This panel closes the flat underside of a small aircraft's pod and places its frames; twelve are needed a year, wheel loads go into a plate above, and rain and grit strike its underside. From a datum on the centreline under the main spar (x right, y forward, mm), the pod's half-width runs smoothly from 55 at y -220 through 138 at 150 to 30 at 480, and frame tabs 16 x 3 enter at (±70, 355.5), (±104, 98.5) and (0, -86.5). Through it pass 5.3 nut barrels at (±40, -72.5) and (±40, -47.5), an 8 leg at (0, 370), a 7 button at (64, 60), 2.2 screws at (±93.3, 378), (±51.7, 452), (0, 450) and (0, 462), a driver for M3 screws at x 51/109, y 111/197 and x -106/-50, y 197/313, a 42 x 22 plug opening at (-72, 84.8) and a flush 80 x 106 cover at (0, -151).

The panel is flat and full of openings, and it only has to close the pod and locate things, so I laser-cut it from 1 mm birch plywood. The frames above stiffen it. The outside is painted against rain; the glue faces stay bare.

The outline follows the pod's half-widths as one smooth curve. Tab slots are 0.1 mm larger than the tabs, for glue. The nut barrels get 5.5 mm holes, and the leg gets 10 mm so that it turns without touching. The holes for the screwdriver are 8 mm, and since they lie at the lowest point of the pod they also let water out. The plug opening has 3 mm corners. The cover's opening is 0.3 mm larger than the cover on every side, so it drops in flush and comes out again after painting.

CAD program (build123d, mm):

```python
"""Belly floor."""

import math
from build123d import *

GLUE = 0.1  # bond line
COVER_GAP = 0.3
CLEAR_TAPPING = 2.4
POD_W, POD_H = 276, 168
STERN_W, STERN_H = 110, 108
NOSE_Y, CROWN_Y, STERN_Y = 480, 150, -220
NOSE_REACH = 338  # half axis of the nose's ellipse
CONE_LUG_Y = (378, 452)
CONE_LUG_IN = 8
CAMERA_Y = 456
BRACKET_SCREWS = (-6, 6)
FLOOR_T = 1
PLY = 3
FRONT_FRAME_Y, MAIN_FRAME_Y, REAR_FRAME_Y = 357, 100, -85  # front faces
TAB = 16
FLOOR_TABS = {FRONT_FRAME_Y: (-70, 70), MAIN_FRAME_Y: (-104, 104), REAR_FRAME_Y: (0,)}
TEE_HOLE = 5.5
DRIVER_HOLE = 8
COMPUTER_AT, COMPUTER_PITCH = (80, 154), (58, 86)  # the computer's centre, and the pitch of its screws
POWER_AT = (-78, 255)
POWER_PITCH = (56, 116)
ISOLATOR_WELL = (42, 22, 14)
WELL_WALL = 1.2
ISOLATOR_AT = (-72, MAIN_FRAME_Y - PLY - ISOLATOR_WELL[1] / 2 - WELL_WALL)  # against the main frame, which takes the plug's push
ARMING_AT, ARMING_D = (64, 60), 7
BELLY_COVER, BELLY_COVER_Y = (80, 106), -151
ARCH_Y = -60
ARCH_BOLTS = (80, 25)
LEG_D = 8
LEG_Y = 370
SIDES = (-1, 1)


def pod_size(y, inset=0):
    """Half width and height of the pod at y, that far inside the skin: an ellipsoid ahead of the crown, an S-curve behind."""
    def skin(y):
        if y > CROWN_Y:
            full = math.sqrt(1 - ((y - CROWN_Y) / NOSE_REACH) ** 2)
            return POD_W / 2 * full, POD_H * full
        full = (1 + math.cos(math.pi * (CROWN_Y - y) / (CROWN_Y - STERN_Y))) / 2
        return (STERN_W + (POD_W - STERN_W) * full) / 2, STERN_H + (POD_H - STERN_H) * full

    return tuple(here - inset * math.hypot(1, ahead - behind) for behind, here, ahead in zip(skin(y - 0.5), skin(y), skin(y + 0.5)))


def pod_stations(y0, y1):
    """Sections from y0 to y1, closer toward the nose."""
    ys = [STERN_Y + (CROWN_Y - STERN_Y) * k / 10 for k in range(10)] + [CROWN_Y + NOSE_REACH * math.sin(k / 9) for k in range(12)]
    return [y0, *([y for y in ys if y0 + 4 < y < y1 - 4] or [(y0 + y1) / 2]), y1]


def plan(points):
    """A face in plan: a smooth line through the right side's points (x, y), and its mirror image."""
    with BuildSketch() as face:
        with BuildLine():
            Spline(points)
            Spline([(-x, y) for x, y in points])
            for x, y in (points[0], points[-1]):
                Line((-x, y), (x, y))
        make_face()
    return face.sketch


CONE_SCREWS = [(side * pod_size(y, CONE_LUG_IN)[0], y) for y in CONE_LUG_Y for side in SIDES]


def slots(places, width, height, play=GLUE):
    """Slots for tabs of that size, with their bond line."""
    with BuildSketch() as cut:
        with Locations(*places):
            Rectangle(width + play, height + play)
    return cut.sketch


def corners(x, y, across, along):
    return [(x + i * across / 2, y + k * along / 2) for i in SIDES for k in SIDES]


ARCH_HOLES = corners(0, 0, *ARCH_BOLTS)
BOARD_HOLES = corners(*COMPUTER_AT, *COMPUTER_PITCH) + corners(*POWER_AT, *POWER_PITCH)

with BuildPart() as floor:
    with BuildSketch():
        add(plan([(pod_size(y)[0], y) for y in pod_stations(STERN_Y, NOSE_Y)]))
        add(slots([(x, y - PLY / 2) for y, xs in FLOOR_TABS.items() for x in xs], TAB, PLY), mode=Mode.SUBTRACT)
        for places, d in (([(x, ARCH_Y + y) for x, y in ARCH_HOLES], TEE_HOLE), ([(0, LEG_Y)], LEG_D + 2), ([ARMING_AT], ARMING_D + GLUE), (CONE_SCREWS + [(0, CAMERA_Y + y) for y in BRACKET_SCREWS], CLEAR_TAPPING)):
            with Locations(*places):
                Circle(d / 2, mode=Mode.SUBTRACT)
        with Locations(*BOARD_HOLES):  # a driver reaches the boards' screws through these, which drain the pod too
            Circle(DRIVER_HOLE / 2, mode=Mode.SUBTRACT)
        with Locations(ISOLATOR_AT):
            RectangleRounded(*ISOLATOR_WELL[:2], 3, mode=Mode.SUBTRACT)
        with Locations((0, BELLY_COVER_Y)):
            RectangleRounded(*[size + 2 * COVER_GAP for size in BELLY_COVER], 6 + COVER_GAP, mode=Mode.SUBTRACT)
    extrude(amount=FLOOR_T)

result = floor.part
```
